- A robot's forearm carries the wrist, its cross-axis drive and the leads. Datum: centre of the rear seat; X forward, Y across, Z up.
- Hub behind: 126 mm face, 76 mm bore 3.3 mm deep, eight M6 threads on a 110 mm circle in two groups within 30° of top and bottom, 6 mm dowel toward +Y. Its screws are driven from the front.
- Wrist: pivots about Y at X = 394, 82 mm wide.
- Reducer at Y = 53 and idle trunnion at Y = −53: bodies of 63 mm and 62.7 mm pointing inward, each with six M4 screws on 71 mm. The two bores must align. The trunnion centres itself on the wrist's bearing before it is screwed tight.
- Motor: 60 mm square, 100 mm long, lying across at X = 146.5. Its sliding plate needs a 122 × 66 mm seat at Y = 50, with M5 screws at X = 99.5 and 192.5, Z = ±12.
- A hose holder sits on top, on two M6 screws 30 mm apart.
- Covers: one on each side, on eight M4 screws.
- Leads run on the −Y side. At Y = −53 sit their plug block, on two M4 screws at X = 270, Z = ±18, and their clamp, on one at X = 314, Z = 0.
- Wrist stop: an 8 mm pin at X = 356, Z = 0 on the −Y side, pressed in and reaching 4 mm into a groove of the wrist.
- Overall width with covers: under 200 mm.
- Loads: 100 N m static bending at the rear, 98 N m peak twist.
- Spatter; 400 a year.

The part must be hollow for leads and motor, forked for the wrist and light at the end of a long lever. A cored sand casting in A356 gives this in one piece, with patterns that 400 a year can pay for.

A neck with 7 mm walls opens into two beams. Each beam is a pocket with a rim facing outward at Y = ±66, so belt and leads lie inside under flat-seated covers. The cast cheeks stand 3.6 mm clear of the wrist on each side, because they stay unmachined.

Both 63 mm pivots are bored in one stroke through walls about 8 mm thick. That keeps the bores in line. The trunnion has 0.3 mm play in its own, and takes its final place from the wrist's bearing before its screws are tightened.

The neck grows to 118 mm wide, which would block screws at the sides of the 110 mm circle. The eight rear holes therefore sit above and below it. A pad on top with two M6 threads takes a hose holder.

The model, in CadQuery:

```python
"""Forearm. The origin lies 226 behind the centre of the rear seat, so X here is 226 more than from that seat."""

import math
import cadquery as cq

WRIST_X = 620  # origin to the wrist centre
ZERO_HOLE = 3  # two holes line up across each joint at its zero and take the pins of a gauge
DRAFT = 1.5
STOCK = 3
LEAD_IN = 0.8
PITCH = {4: 0.7, 5: 0.8, 6: 1}
CLEAR = {6: 6.6}
SPIGOT_PLAY = 0.04  # off the shaft's diameter
FLAT_OD = 79
FLAT_PCD = 71
FLAT_BODY = 63
BELT_PITCH = 3
PULLEY_TEETH = 30
BELT_5_TEETH = 195
HUB_FACE = 226
HUB_OD = 126
HUB_PCD = 110
HUB_PILOT, HUB_PILOT_DEPTH, HUB_SCREWS = 76, 3, (60, 80, 100, 120, 240, 260, 280, 300)
ROOT_FLANGE, ROOT_BORE, ROOT_RELIEF, NECK_WALL = 12, 42, 96, 7
NECK = ((234, 45, 44, 43), (262, 45, 43, 41), (290, 50, 41, 34), (320, 56, 40, 25), (350, 59, 40, 17), (400, 59, 40, 14), (490, 59, 39, 14))  # x, half width, half height, corner
BEAM_X, BEAM_ROOT_R, BEAM_TIP_R, BEAM_INNER, BEAM_OUTER, BEAM_RIM, BEAM_FLOOR = 340, 44, 50, 45, 66, 9, 53  # the cast cheeks stand 3.6 clear of the wrist
FORK_X = 440
MOTOR_5_X, MOTOR_5_Y = WRIST_X - (BELT_5_TEETH - PULLEY_TEETH) * BELT_PITCH / 2, BEAM_FLOOR - 3
HOSE_PAD, HOSE_PAD_X, HOSE_PAD_Z, HOSE_PITCH = (48, 18), 400, 47, 30  # takes the holder of the torch's or the gripper's hose
WRIST_PLUG_X, WRIST_PLUG_PITCH, LEAD_CLAMP_X = 496, 36, 540  # in the cable beam
STOP_5_PIN = (8, 16)
STOP_5_R = 38
PRESS = 0.02  # the stop pin's hole is this much under the pin's nominal diameter
MOTOR_5_SLOTS = ((-47, -12), (-47, 12), (46, -12), (46, 12))
MOTOR_5_SPOT_FACE, MOTOR_5_CORNER, PIVOT_SPOT_FACE = (122, 66), 22, FLAT_OD + 2
LEAN = math.tan(math.radians(DRAFT))


def facing(at, out):
    """The workplane through at whose normal points along out."""
    return cq.Workplane(cq.Plane(at, (0, 1, 0) if out[0] else (1, 0, 0), out))


def polar(r, angle):
    return r * math.cos(math.radians(angle)), r * math.sin(math.radians(angle))


def oblong(x, width, height, r, low, high):
    """A block with rounded corners, centred on (x, 0) in XZ, from low to high in Y."""
    return (
        cq.Workplane(origin=(x, low, 0))
        .box(width, high - low, height, centered=(True, False, True))
        .edges("|Y")
        .fillet(r)
    )


def gabled(low, high, half):
    """All that lies between two distances from the hub's face, which slope in from the parting."""
    lean = half * LEAN
    a, b = HUB_FACE + low, HUB_FACE + high
    ridge = [(a + lean, -half), (a, 0), (a + lean, half), (b - lean, half), (b, 0), (b - lean, -half)]
    return cq.Workplane("XZ").polyline(ridge).close().extrude(half, both=True)


def rod(d, z0, z1):
    """A cylinder on the forearm's axis, measured from the hub's face."""
    return cq.Workplane("YZ", origin=(HUB_FACE + z0, 0, 0)).circle(d / 2).extrude(z1 - z0)


def holes(face, at, d, depth, pilot=0.0, run_out=0.0):
    """Like holes below a face, with the run-out of the drill that goes before the tap or the reamer."""
    tools = face.pushPoints(at).circle(d / 2).extrude(-depth)
    if pilot:
        tools = tools.union(face.pushPoints(at).circle(pilot / 2).extrude(-depth - run_out))
    return tools


def tapped(face, at, d, depth):
    """A thread is plain, with its drilled run-out below."""
    return holes(face, at, d, depth, d - PITCH[d], 3 * PITCH[d])


def cover_screws():
    """Along the middle of a beam's rim, as (X, Z)."""
    rim = lambda x: BEAM_ROOT_R + (BEAM_TIP_R - BEAM_ROOT_R) * (x - BEAM_X) / (WRIST_X - BEAM_X) - BEAM_RIM / 2 - 0.5
    ends = [(BEAM_X - rim(BEAM_X), 0), (WRIST_X + rim(WRIST_X), 0)]
    return ends + [(x, i * rim(x)) for x in (BEAM_X + 10, (BEAM_X + WRIST_X) / 2, WRIST_X - 10) for i in (-1, 1)]


def neck_section(x, half_y, half_z, r):
    """A rounded section whose flanks lean in from the parting."""
    top = half_y - half_z * LEAN
    corners = [(top, -half_z), (half_y, 0), (top, half_z), (-top, half_z), (-half_y, 0), (-top, -half_z)]
    wire = cq.Wire.makePolygon([cq.Vector(*c) for c in corners], close=True)
    wire = wire.fillet2D(min(r, half_z - 2, half_y - 3), [v for v in wire.Vertices() if abs(v.Y) > 1])
    return wire.moved(cq.Plane.named("YZ", (x, 0, 0)).location)


def beam_outline(y, inset=0.0):
    """Two circles and the tangents between them, at that Y."""
    ra, rb = BEAM_ROOT_R - inset, BEAM_TIP_R - inset
    c = (ra - rb) / (WRIST_X - BEAM_X)
    s = math.sqrt(1 - c**2)
    return (
        cq.Workplane("XZ", origin=(0, y, 0))
        .moveTo(BEAM_X + ra * c, ra * s)
        .threePointArc((BEAM_X - ra, 0), (BEAM_X + ra * c, -ra * s))
        .lineTo(WRIST_X + rb * c, -rb * s)
        .threePointArc((WRIST_X + rb, 0), (WRIST_X + rb * c, rb * s))
        .close()
    )


def forearm_body():
    tip = WRIST_X + BEAM_TIP_R + 10
    fork = FORK_X + BEAM_INNER
    r = BEAM_INNER + 2
    wide = r + 60 * LEAN
    gap = (
        cq.Workplane(origin=((fork + tip) / 2, 0, -60))
        .slot2D(tip - fork + 2 * wide, 2 * wide)
        .workplane(offset=60)
        .slot2D(tip - fork + 2 * r, 2 * r)
        .workplane(offset=60)
        .slot2D(tip - fork + 2 * wide, 2 * wide)
        .loft(ruled=True)
    )
    inner, outer = BEAM_INNER - 0.4, BEAM_OUTER + STOCK
    lean = 70 * LEAN
    flanks = (
        cq.Workplane("YZ")
        .polyline([(outer - lean, -70), (outer, 0), (outer - lean, 70), (inner + lean, 70), (inner, 0), (inner + lean, -70)])
        .close()
        .extrude(tip)
    )
    beam = beam_outline(BEAM_INNER - 1).extrude(-30).faces("<Y").edges().fillet(6).intersect(flanks)
    hose_pad = (
        cq.Workplane(origin=(HOSE_PAD_X, 0, HOSE_PAD_Z - 10))
        .sketch()
        .rect(HOSE_PAD[0] + 4, HOSE_PAD[1] + 4)
        .vertices()
        .fillet(8)
        .finalize()
        .extrude(10, taper=10)
    )
    return (
        cq.Workplane(obj=cq.Solid.makeLoft([neck_section(*row) for row in NECK]))
        .cut(gap)
        .union(beam)
        .union(beam.rotate((0, 0, 0), (1, 0, 0), 180))
        .union(hose_pad)
        .union(rod(HUB_OD, -20, 30).intersect(gabled(-STOCK - 0.8, ROOT_FLANGE + STOCK + 0.8, HUB_OD)))
        .union(rod(HUB_PILOT + 2 * STOCK, -20, 30).intersect(gabled(-HUB_PILOT_DEPTH - STOCK, ROOT_FLANGE, HUB_OD)))
    )


def forearm_core():
    """The neck, the room of motor 5 and the pockets of both beams."""
    neck = [neck_section(x + 8 * (k == 0), y - NECK_WALL, z - NECK_WALL, max(r - NECK_WALL, 6)) for k, (x, y, z, r) in enumerate(NECK[:5])]
    ledge = cq.Workplane(origin=(BEAM_X - 28, MOTOR_5_Y - 16, -45)).box(60, 30, 90, centered=False)  # ledge for the motor plate
    # follows the fork, and leaves a post for the motor plate
    crotch = (
        oblong(FORK_X - 8, 60, 64, 8, -BEAM_OUTER, BEAM_OUTER)
        .cut(cq.Workplane(origin=(FORK_X + BEAM_INNER, 0, -50)).circle(BEAM_INNER + 2 + NECK_WALL).extrude(100))
        .cut(cq.Workplane(origin=(MOTOR_5_X + 28, MOTOR_5_Y - 13, -45)).box(32, 40, 90, centered=False))
    )
    room = (
        cq.Workplane(obj=cq.Solid.makeLoft(neck))
        .cut(ledge)
        .union(rod(ROOT_BORE, -35, 24))
        .union(crotch)
        .union(oblong(MOTOR_5_X - 1, 78, 66, 6, -BEAM_OUTER, BEAM_OUTER))
        .union(oblong(BEAM_X - 2, 50, 44, 16, -BEAM_OUTER, 0))
    )
    for i in (1, -1):
        room = room.union(beam_outline(i * (BEAM_FLOOR + 2), BEAM_RIM).extrude(-i * 36))
        pivot = facing((WRIST_X, i * (BEAM_FLOOR + 10), 0), (0, i, 0))
        room = room.union(pivot.circle(FLAT_BODY / 2 - STOCK).extrude(-(BEAM_FLOOR - BEAM_INNER + 12)))
    return room


forearm = forearm_body().cut(forearm_core())

# the hub's face with its spigot, and the back of the flange
forearm = forearm.cut(rod(2 * HUB_OD, -20, 0).cut(rod(HUB_PILOT - SPIGOT_PLAY, -HUB_PILOT_DEPTH, 0)))
forearm = forearm.cut(rod(HUB_OD + 10, ROOT_FLANGE, ROOT_FLANGE + 8).cut(rod(ROOT_RELIEF, 0, 30)))

# the rims of the beams
for i in (1, -1):
    forearm = forearm.cut(beam_outline(i * BEAM_OUTER, -5).extrude(-i * 10))

# the spot faces and the bores of the wrist's pivots, with their lead-in
pivot_seat = (
    cq.Workplane(origin=(WRIST_X, 0, 0))
    .polyline([
        (0, BEAM_FLOOR + 10),
        (PIVOT_SPOT_FACE / 2, BEAM_FLOOR + 10),
        (PIVOT_SPOT_FACE / 2, BEAM_FLOOR),
        (FLAT_BODY / 2 + LEAD_IN, BEAM_FLOOR),
        (FLAT_BODY / 2, BEAM_FLOOR - LEAD_IN),
        (FLAT_BODY / 2, BEAM_INNER - 1),
        (0, BEAM_INNER - 1),
    ])
    .close()
    .revolve(360, (0, 0), (0, 1))
)
forearm = forearm.cut(pivot_seat).cut(pivot_seat.mirror("XZ"))

# the seats of motor 5 and of the leads
forearm = forearm.cut(oblong(MOTOR_5_X, *MOTOR_5_SPOT_FACE, MOTOR_5_CORNER, MOTOR_5_Y, MOTOR_5_Y + 10))
forearm = forearm.cut(oblong((WRIST_PLUG_X + LEAD_CLAMP_X) / 2 - 5, 82, 52, 10.5, -BEAM_FLOOR - 6, -BEAM_FLOOR))

# the stop pin of joint 5
stop_5_x = WRIST_X - STOP_5_R
cable_floor = facing((0, -BEAM_FLOOR, 0), (0, -1, 0))
forearm = forearm.cut(holes(facing((stop_5_x, -BEAM_FLOOR - STOCK, 0), (0, -1, 0)), [(0, 0)], STOP_5_PIN[0] + 4, STOCK))
forearm = forearm.cut(holes(cable_floor, [(stop_5_x, 0)], STOP_5_PIN[0] - PRESS, BEAM_FLOOR - BEAM_INNER + 2, 7.8, 2))

# the screws and the dowel of the root
root = facing((HUB_FACE, 0, 0), (-1, 0, 0))
forearm = forearm.cut(holes(root, [polar(HUB_PCD / 2, a) for a in HUB_SCREWS], CLEAR[6], ROOT_FLANGE))
forearm = forearm.cut(holes(root, [(HUB_PCD / 2, 0)], 6.02, 7, 5.8, 2))

# the threads of the covers and the pivots
for i in (1, -1):
    forearm = forearm.cut(tapped(facing((0, i * BEAM_OUTER, 0), (0, i, 0)), cover_screws(), 4, 9))
    pivot = facing((WRIST_X, i * BEAM_FLOOR, 0), (0, i, 0))
    forearm = forearm.cut(holes(pivot, [polar(FLAT_PCD / 2, 30 + 60 * k) for k in range(6)], 4, BEAM_FLOOR - BEAM_INNER))

# the threads of the motor plate, the wrist's plug, the lead clamp and the hose
forearm = forearm.cut(tapped(facing((MOTOR_5_X, MOTOR_5_Y, 0), (0, 1, 0)), MOTOR_5_SLOTS, 5, 10))
lead_threads = [(WRIST_PLUG_X, -WRIST_PLUG_PITCH / 2), (WRIST_PLUG_X, WRIST_PLUG_PITCH / 2), (LEAD_CLAMP_X, 0)]
forearm = forearm.cut(holes(cable_floor, lead_threads, 4, BEAM_FLOOR - BEAM_INNER))
forearm = forearm.cut(tapped(facing((HOSE_PAD_X, 0, HOSE_PAD_Z), (0, 0, 1)), [(-HOSE_PITCH / 2, 0), (HOSE_PITCH / 2, 0)], 6, 8))

forearm = forearm.cut(holes(facing((WRIST_X, BEAM_FLOOR + 2, BEAM_TIP_R), (0, 0, 1)), [(0, 0)], ZERO_HOLE, ZERO_HOLE))

result = forearm
```
